- Leads a coin (21.25 × 1.67 mm) on edge from a slide down to a pair of rolls.
- Datum: above the rolls' gap, midway between two frame plates, level with their tops.
- Slide: underside 134 mm up; the coin drops from it 45 to 48 mm in front.
- Rolls: 59.4 mm across, axes 54 mm below the datum and 30 mm to each side. A ring beside them starts 17.7 mm in front.
- A 1.5 mm cover closes the left side. A stand on the right has M4 threads at 17 mm up (36 in front, 30 behind) and 116 mm up (10 in front, 30 behind).
- Gate parts cross from side to side: 15.4 to 18.4 mm in front at 30 to 34 and 71 to 81 mm up, and 18.4 to 22.4 mm in front at 56 to 58 mm up. Where they cross, they sink up to 1.4 mm as they swing.
- 60 a year.

The coin must shift 46 mm rearward on its way down, stay upright and never jam beside another. A passage milled into a flat plate does this.

The plate is 4 mm aluminium 6061-T6, laser-cut, milled and anodised against wear. The passage is 3 mm deep, less than two coins' 3.34 mm, so they can't pass abreast. It is 23 mm wide, for 1.75 mm of play. At the top it flares to 27 mm, which takes in the spread of the falling coin. A 60 degree ramp makes the shift, with bends of 16 mm radius on its centre line.

Below the frame's top, a tongue 31 mm wide reaches 39 mm down between the rolls. There they leave 4.4 mm on each side of the centre, so plate and cover must stay thin. The tongue also passes the ring by 2 mm.

Three windows, 6 mm wide and 5 mm taller than the gate's parts, let these swing through.

The part in FreeCAD (millimetres):

```python
"""Coin guide."""

from math import cos, radians, sin, tan
import FreeCAD as App
import Part
from FreeCAD import Vector

PLATE = 3
DIE_Z = 885
CHEEK_FRONT, CHEEK_T, CHEEK_GAP = -72, 20, 50
MID_Y = CHEEK_FRONT + CHEEK_T + CHEEK_GAP / 2
CHEEK_TOP = 54
LEVER_T = 4
PIVOT_COLLAR = 2.5
LEVER_OUT = PIVOT_COLLAR + 0.1
GATE_AT = Vector(18, 35, 0)
UPPER_FINGER = (76, 2.5)
LOWER_FINGER = (51.3, 4)
YOKE_Z = 95
YOKE_H = 9
SLIDE_Z = 1078
STROKE = 70
SLIDE_FLOOR = 5
COIN_Y = -142
DROP_Y = COIN_Y + STROKE
GUIDE_T, PASSAGE_W, PASSAGE_T, GUIDE_TONGUE, GUIDE_FOOT, RAMP_END = 4, 23, 3, 31, -39, 6  # too narrow for two coins abreast
RAMP, MOUTH_W = 60, 29
GUIDE_SCREWS = [(-36, 17), (30, 17), (30, 116), (-10, 116)]
STAND_H = SLIDE_Z - SLIDE_FLOOR - DIE_Z - CHEEK_TOP
GUIDE_ENTRY, GUIDE_TOP = DROP_Y - 1 - MID_Y, STAND_H - 0.5
GATE_BACK, GATE_SINK = LEVER_OUT + LEVER_T - CHEEK_GAP / 2, CHEEK_TOP - GATE_AT.y + 0.7
GATE_WINDOWS = [(GATE_BACK + y, z - GATE_SINK, h + 5) for y, (z, h) in ((PLATE / 2, LOWER_FINGER), (-LEVER_T / 2, UPPER_FINGER), (PLATE / 2, (YOKE_Z, YOKE_H)))]


def prism(points, height):
    """Closed outline in the XY plane, extruded up."""
    outline = [Vector(x, y, 0) for x, y in points]
    return Part.Face(Part.makePolygon(outline + outline[:1])).extrude(Vector(0, 0, height))


def round_corners(solid, radius):
    """Fillet all edges along z."""
    edges = [e for e in solid.Edges if abs(e.tangentAt(e.FirstParameter).z) > 0.99]
    return solid.makeFillet(radius, edges)


def guide_plate():
    """Seen from the right: x runs rearward and y up from the datum, z to the right from the open face, 1.5 mm left of the datum."""
    front, rear, tongue = GUIDE_ENTRY - GUIDE_TONGUE / 2, 38, GUIDE_TONGUE / 2
    plate = prism(
        [(front, GUIDE_TOP), (front, 36), (GUIDE_ENTRY, 2), (-tongue, 2), (-tongue, GUIDE_FOOT), (tongue, GUIDE_FOOT), (tongue, 2), (rear, 2), (rear, GUIDE_TOP)],
        GUIDE_T,
    )
    plate = round_corners(plate, 2)
    for x, y in GUIDE_SCREWS:
        plate = plate.cut(Part.makeCylinder(2.25, GUIDE_T, Vector(x, y, 0)))
    for y, z, h in GATE_WINDOWS:
        w = LEVER_T + 2
        window = Part.makeBox(w, h, GUIDE_T, Vector(y - w / 2, z - h / 2, 0))
        plate = plate.cut(round_corners(window, 1))
    return plate


def passage_side(d):
    """Ends of the lines and bends of one wall, and the middles of its bends, d from the middle of the passage."""
    half = radians((90 - RAMP) / 2)
    reach = 16 * tan(half)  # bends of radius 16 in the middle
    c, s = cos(radians(RAMP)), sin(radians(RAMP))
    ramp_top = RAMP_END - GUIDE_ENTRY * tan(radians(RAMP))
    return [
        Vector(GUIDE_ENTRY + d, GUIDE_TOP + 8, 0),
        Vector(GUIDE_ENTRY + d, ramp_top + reach, 0),
        Vector(GUIDE_ENTRY + 16 - (16 - d) * cos(half), ramp_top + reach - (16 - d) * sin(half), 0),
        Vector(GUIDE_ENTRY + reach * c + d * s, ramp_top - reach * s + d * c, 0),
        Vector(-reach * c + d * s, RAMP_END + reach * s + d * c, 0),
        Vector(-16 + (16 + d) * cos(half), RAMP_END - reach + (16 + d) * sin(half), 0),
        Vector(d, RAMP_END - reach, 0),
        Vector(d, GUIDE_FOOT - 8, 0),
    ]


def passage():
    """Down from the slide, along a ramp past the gate, and down to the nip."""
    down = passage_side(PASSAGE_W / 2)
    up = passage_side(-PASSAGE_W / 2)[::-1]
    edges = []
    for side, following in ((down, up), (up, down)):
        edges += [
            Part.LineSegment(side[0], side[1]).toShape(),
            Part.Arc(side[1], side[2], side[3]).toShape(),
            Part.LineSegment(side[3], side[4]).toShape(),
            Part.Arc(side[4], side[5], side[6]).toShape(),
            Part.LineSegment(side[6], side[7]).toShape(),
            Part.LineSegment(side[7], following[0]).toShape(),
        ]
    way = Part.Face(Part.Wire(edges)).extrude(Vector(0, 0, PASSAGE_T))
    mouth = prism(
        [(-PASSAGE_W / 2, -16), (PASSAGE_W / 2, -16), (MOUTH_W / 2, 8), (MOUTH_W / 2, 24), (-MOUTH_W / 2, 24), (-MOUTH_W / 2, 8)],
        PASSAGE_T,
    )
    mouth.translate(Vector(GUIDE_ENTRY, GUIDE_TOP, 0))
    return way.fuse(mouth).removeSplitter()


result = guide_plate().cut(passage()).removeSplitter()
Part.show(result)
```
